Between a 42 mm square gear housing and the deck, this piece carries a rack drive and slides 5 mm to engage it; x points away from the rack, z is up from the deck, and the origin lies under the housing's centre. The housing's underside is at z 17, with M3 threads at (-12, -12), (12, -12) and (0, 16); on the shaft axis at (0, -11.75) are its 16 mm bore, an 11 × 5 mm bearing from z 14 to 19, and below, a gearbox with a 16 mm pilot and three M3 screws on a 22 mm circle. A 13 mm spring pushes at x 24.5, z 10 with up to 310 N, a 6 mm shoulder screw with a 10 mm head pulls back there after 3.5 mm, guides on the deck have grooves 3.5 mm high that reach out to y ±25, under lips that reach in to y ±21.5, a 5 mm deck pin at (14, 10.5) stands 6.5 mm high as an adjustable stop, teeth push 275 N along y at z -31, and 200 are needed yearly.

Two bores on one axis, three pockets and four threads argue for milling from 6061 block, anodised for the sliding face.

A 15.96 mm spigot centres the sled in the housing and holds the lower shaft bearing. The gearbox's pilot bore lies on the same axis underneath.

The tooth force tips the sled with 275 N × 31 mm = 8.5 N m. Side tongues, 3.4 mm high and 24.96 mm from the centre, hold it down with 0.1 mm of play. Over their 46 to 50 mm spread that is under 200 N.

The nose is 16.5 mm high, level with the top of the spring that bears on it; only the screw's slot leaves a short arc of the spring's end unsupported. Behind it, a pocket open at the bottom takes the shoulder screw's head, and the drive can be lowered straight over the screw. A 3 mm wall remains for the head to pull on.

A slot clears the deck pin through the full stroke. An M5 thread at z 4 takes a set screw that meets the pin and sets the backlash.

The model, in CadQuery:

```python
"""Drive sled. z = 0 on the face that slides on the body."""

from math import cos, radians, sin, tan
import cadquery as cq

PITCH = {3: 0.5, 4: 0.7, 5: 0.8, 6: 1, 8: 1.25, 10: 1.5}  # ISO 261, coarse
TAP_DRILL = {3: 2.5, 4: 3.3, 5: 4.2, 6: 5, 8: 6.8}
CLEARANCE = {3: 3.4, 4: 4.5, 5: 5.5, 6: 6.6, 8: 9, 10: 10.5}  # ISO 273
COUNTERBORE = {3: 6, 4: 7.5, 5: 9, 8: 14}
BEARING = {625: (5, 8.5, 16), 685: (5, 6.9, 11), 688: (8, 10.6, 16), 6800: (10, 12.9, 19)}  # bore, inner ring, outside
BEARING_W = 5
LEAD_IN = 0.3
RUN = 0.04  # play of a running fit, off the shaft
EASY = 0.01
FLOAT = 0.1
SEAT = {number: round(sizes[2] + EASY, 3) for number, sizes in BEARING.items()}
CUBE = 42
HALF = CUBE / 2
WORM_MODULE = 0.5
WORM_D = 10
RELIEF_D = 8
WHEEL_TEETH = 27
WHEEL_Y = -(WORM_D + WHEEL_TEETH * WORM_MODULE) / 2
SPIGOT_H = 2
SPIGOT_D = BEARING[625][2] - RUN
SLED_SCREWS = [(-12, -12), (12, -12), (0, 16)]
SLED_H, SLED_NOSE, TONGUE_W, TONGUE_T, TONGUE_PLAY, RELEASE = 17, 24.5, 4, 3.5, 0.1, 5
MESH_PIN = (14, 10.5)
MESH_PIN_D = 5
MESH_PIN_H = 6.5
MESH_SCREW_Z = 4
GEARBOX_PCD = 22
GEARBOX_PILOT = 16
GEARBOX_HOLES = [(GEARBOX_PCD / 2 * cos(radians(a)), GEARBOX_PCD / 2 * sin(radians(a))) for a in range(90, 360, 120)]
PLUNGER_Z = 10
SPRING_FREE = 22
PULL_D = 6
PULL_L = 25
PULL_HEAD = (10, 4.5)
PULL_WALL = SLED_NOSE + SPRING_FREE - PULL_L  # in the sled, where the head pulls
PULL_POCKET = (13.5, 13)  # open below, so that the drive is lowered onto the screw


def turned(profile):
    """A solid of revolution about z, from (radius, z)."""
    return cq.Workplane("XZ").polyline(profile).close().revolve(360, (0, 0), (0, 1))


def point_of(d):
    """Length of a carbide drill's point."""
    return d / 2 * tan(radians(20))


def thread_depths(size, reach):
    """Depth of tap and drill for a screw that goes in by reach."""
    run_out = round(1.6 * PITCH[size] + 0.04, 1)
    return reach + run_out, reach + 2 * run_out


def tapped(size, reach):
    thread, drilled = thread_depths(size, reach)
    r, drill_r = size / 2, TAP_DRILL[size] / 2
    return turned([
        (0, 0), (r, 0), (r, thread), (drill_r, thread), (drill_r, drilled),
        (0, drilled + point_of(TAP_DRILL[size])),
    ])


top, (length, width) = SLED_H + SPIGOT_H, PULL_POCKET
low = (False, True, False)

body = (
    cq.Workplane("XY")
    .box(CUBE, CUBE, SLED_H, centered=(True, True, False))
    .union(cq.Workplane("XY", origin=(HALF, 0, 0)).box(SLED_NOSE - HALF, CUBE, SLED_H - 0.5, centered=low))
    .union(
        cq.Workplane("XY", origin=(-HALF, 0, 0))
        .box(HALF + SLED_NOSE, 2 * (HALF + TONGUE_W - RUN), TONGUE_T - TONGUE_PLAY, centered=low)
    )
    .union(
        cq.Workplane("XY", origin=(0, WHEEL_Y, SLED_H))
        .circle(SPIGOT_D / 2)
        .extrude(SPIGOT_H)
        .faces(">Z")
        .edges()
        .chamfer(LEAD_IN)
    )
)

# Bores that fit, with their lead-ins
pilot_r, relief_r, seat_r = GEARBOX_PILOT / 2, RELIEF_D / 2, SEAT[685] / 2
seat_z = top - BEARING_W - FLOAT
bore = turned([
    (0, 0),
    (pilot_r + LEAD_IN, 0),
    (pilot_r, LEAD_IN),
    (pilot_r, 2.5),
    (relief_r, 2.5),
    (relief_r, seat_z),
    (seat_r, seat_z),
    (seat_r, top - LEAD_IN),
    (seat_r + LEAD_IN, top),
    (0, top),
])
body = body.cut(bore.translate((0, WHEEL_Y, 0)))

screws = cq.Workplane("XY").pushPoints(SLED_SCREWS)
body = body.cut(screws.circle(CLEARANCE[3] / 2).extrude(SLED_H))
screws = cq.Workplane("XY").pushPoints(SLED_SCREWS)
body = body.cut(screws.circle(COUNTERBORE[3] / 2).extrude(SLED_H - 10))

for x, y in GEARBOX_HOLES:
    body = body.cut(tapped(3, 6).translate((x, WHEEL_Y + y, 0)))

# for the shoulder screw
body = body.cut(
    cq.Workplane("XY", origin=(PULL_WALL - length / 2, 0, 0))
    .rect(length, width)
    .extrude(PLUNGER_Z + PULL_HEAD[0] / 2 + 0.4)
    .edges("|Z")
    .fillet(1.55)
).cut(
    cq.Workplane("XY", origin=(PULL_WALL - 1, 0, 0))
    .box(SLED_NOSE - PULL_WALL + 1, PULL_D + 0.6, PLUNGER_Z + PULL_D / 2 + 0.4, centered=low)
)

# for the pin in the deck
slot_w = MESH_PIN_D + 0.6
body = body.cut(
    cq.Workplane("XY", origin=(MESH_PIN[0] - RELEASE / 2, MESH_PIN[1], 0))
    .slot2D(RELEASE + 1.5 + slot_w, slot_w)
    .extrude(MESH_PIN_H + 0.8)
).cut(
    cq.Workplane("YZ", origin=(SLED_NOSE, MESH_PIN[1], MESH_SCREW_Z))
    .circle(5 / 2)
    .extrude(-(SLED_NOSE - MESH_PIN[0]))
)

result = body
```
